Design the link of a show chain that runs round a display blade. It cuts nothing, but must look like a saw chain.

Datum: the line through two neighbouring pins, which stand 9 mm apart when the chain is taut.
- Pins: steel, 1.5 mm, 6.8 long; the last 1.15 mm of one end is knurled to 1.6.
- Chain wheels: 8 teeth, 1.6 mm thick, in the link's middle plane. They push on the bare middle of each pin and rise 2.1 mm above the datum between pins.
- The chain runs in a slot 8 mm wide. The slot's edges are 2.2 mm above the datum, its floor 2.95 below.
- The visible tooth should stand about 10 mm out of the slot.
- Pull: 13 N with the motor stalled.

All links are the same and bend 45 degrees at each pin. They re-enter the slot at every turn and mustn't catch. Dry indoor use; 252 a year.

One shape has to join to itself, so the link is cranked: two outer cheeks at one pin, two inner eyes at the next. It is PA12, powder-printed, because 252 pieces don't pay for a mould; the holes are drilled in a jig.

- Cheeks 1.15 mm thick match the pin's knurl, which bites in one of them. The eyes are drilled 1.6, so they turn freely. They sit 0.05 mm nearer than the pitch, which makes taut pins stand 9 mm apart.
- A 2 mm slot between the eyes passes the 1.6 mm wheel. It ends 2.5 mm above the pin line, clear of the wheel's 2.1.
- The eyes are the weakest section: 2 × 1 × (5.2 - 1.6) = 7.2 mm², so 13 N gives 1.8 MPa.
- Bodies stop 0.3 mm short of the neighbour's round end, so the joint can bend.
- The tooth tapers from 4 x 6 mm to a blunt 1 x 1.2, 13 mm above the pins. Ramps on the leading corners guide the link into the slot.

The part in CadQuery (millimetres):

```python
"""Chain link. A cranked link: two cheeks that grip the pin at the origin, two eyes one pitch toward -y, and a saw tooth that bridges the sprocket's slot."""

import cadquery as cq

CHAIN_PITCH = 9
EYE_R, LINK_SLOT, EYE_OUT, CHEEK_IN, CHEEK_OUT = 2.6, 1, 2, 2.25, 3.4  # a link, from its middle plane outward
LINK_GAP, LINK_BRIDGE, LINK_NOSE = 0.3, 2.5, 0.5
LINK_PIN = 1.5
PIN_EYE = 1.6
EYE_Y = (PIN_EYE - LINK_PIN) / 2 - CHAIN_PITCH  # taut, the pins stand one pitch apart
TOOTH_HEIGHT, TOOTH_LENGTH, TOOTH_HALF, TOOTH_FOOT = 13, 6, 2, 3.1  # from the pitch line


def rod(y, d, half):
    return cq.Workplane("YZ").center(y, 0).circle(d / 2).extrude(half, both=True)


def block(x, y, z):
    size = (abs(x[1] - x[0]), abs(y[1] - y[0]), abs(z[1] - z[0]))
    return cq.Workplane("XY").box(*size, centered=False).translate((min(x), min(y), min(z)))


def both(half):
    return -half, half


near, far, middle = -EYE_R - LINK_GAP, EYE_R + LINK_GAP - CHAIN_PITCH, -CHAIN_PITCH / 2

link = (
    rod(0, 2 * EYE_R, CHEEK_OUT)
    .edges("%CIRCLE")
    .chamfer(LINK_GAP)
    .union(block(both(CHEEK_OUT), (far, 0), both(EYE_R)))
    .cut(block(both(CHEEK_IN), (near, EYE_R), both(EYE_R)))
    .union(block(both(CHEEK_OUT), (far, near), (EYE_R, TOOTH_FOOT)))
)

for side in (-1, 1):  # a ramp on each leading corner
    ramp = (
        cq.Workplane("XY", origin=(0, 0, -EYE_R))
        .polyline([(side * CHEEK_OUT, far + 2 * LINK_NOSE), (side * CHEEK_OUT, far), (side * (CHEEK_OUT - LINK_NOSE), far)])
        .close()
        .extrude(EYE_R + TOOTH_FOOT)
    )
    link = link.cut(ramp)

link = (
    link.union(rod(-CHAIN_PITCH, 2 * EYE_R, EYE_OUT))
    .union(block(both(EYE_OUT), (-CHAIN_PITCH, far), both(EYE_R)))
    .cut(block(both(LINK_SLOT), (-2 * CHAIN_PITCH, far), both(EYE_R)))
    .cut(block(both(LINK_SLOT), (far, near), (-EYE_R, LINK_BRIDGE)))
    .cut(rod(0, LINK_PIN, CHEEK_OUT))
    .cut(rod(EYE_Y, PIN_EYE, EYE_OUT))
)

tooth = (
    cq.Workplane("XY", origin=(0, middle, TOOTH_FOOT))
    .rect(2 * TOOTH_HALF, TOOTH_LENGTH)
    .workplane(offset=TOOTH_HEIGHT - TOOTH_FOOT)
    .rect(1, 1.2)
    .loft()
)

result = link.union(tooth)
```
